A pump's upper bearing is a stack of fixed magnet rings inside a spinning head. Their height sets the pull on the lower bearing, and we set it on the finished pump, through the inlet. Design the piece that sets it: 0.5 mm up or down, in steps under 0.1 mm.

Zero is the top of the magnets at mid-travel, on the pump's axis.
- Magnets: 21 mm bore, 27 mm outside. Springs push them up against this piece with 115 to 323 N.
- Stainless post: M24x0.5 thread from 0.5 to 5.9 mm, shoulder of 27 mm at 7.2 mm.
- Spinning head: bore 28 mm up to 0.2 mm and 29 mm above that, top face at 2.7 mm.
- Three 8 mm arms cross above, undersides at 7.7 mm. The key reaches down between them.

The setting must hold for years. High vacuum, 90 °C, 1,500 a year.

The piece has to reach down into a 29 mm spinning bore and still offer a key something to turn. So it is a nut with two diameters. The lower part, 27 mm, stands on the magnets with 1 mm of air per side, and 0.5 mm at its lower edge. A flange of 36 mm, 2.5 mm thick, lies above the head. Its underside is at 4.2 mm, 1.5 mm over the spinning face and still 1.0 mm at the lowest setting.

Six 2.5 mm holes on a 31.5 mm circle take a pin key. From one hole to the next is a sixth of a turn, and with a pitch of 0.5 mm that is 0.08 mm.

The height is 6.7 mm. At the highest setting its top reaches 7.2 mm, below the arms.

No lock is needed: the springs load the thread at every setting, and friction holds it.

It is turned from 6061. Aluminium on the stainless post is less prone to seize in vacuum than steel on steel, and it leaves the magnets' field alone.

The part in CadQuery (millimetres):

```python
"""Magnet adjuster."""

import cadquery as cq

FINE_EDGE = 0.3
M24 = 24
PIN_D = 2.5
INNER_MAGNET = (21, 27)
ADJUSTER_D = 36
ADJUSTER_H = 6.7
ADJUSTER_T = 2.5
ADJUSTER_PCD = 31.5

# Turned from the inlet by a pin key between the arms: 0.08 mm from hole to hole. The wave springs' friction keeps it set
d, under = INNER_MAGNET[1], ADJUSTER_H - ADJUSTER_T
flange = (
    cq.Workplane("XY", origin=(0, 0, under))
    .circle(ADJUSTER_D / 2)
    .extrude(ADJUSTER_T)
    .edges("%CIRCLE")
    .chamfer(FINE_EDGE)
)

result = (
    cq.Workplane("XY")
    .circle(d / 2)
    .extrude(under)
    .faces("<Z")
    .edges()
    .chamfer(FINE_EDGE)
    .union(flange)
    .faces(">Z")
    .workplane(origin=(0, 0, ADJUSTER_H))
    .hole(M24)
    .polarArray(ADJUSTER_PCD / 2, 30, 360, 6)
    .hole(PIN_D)
)
```
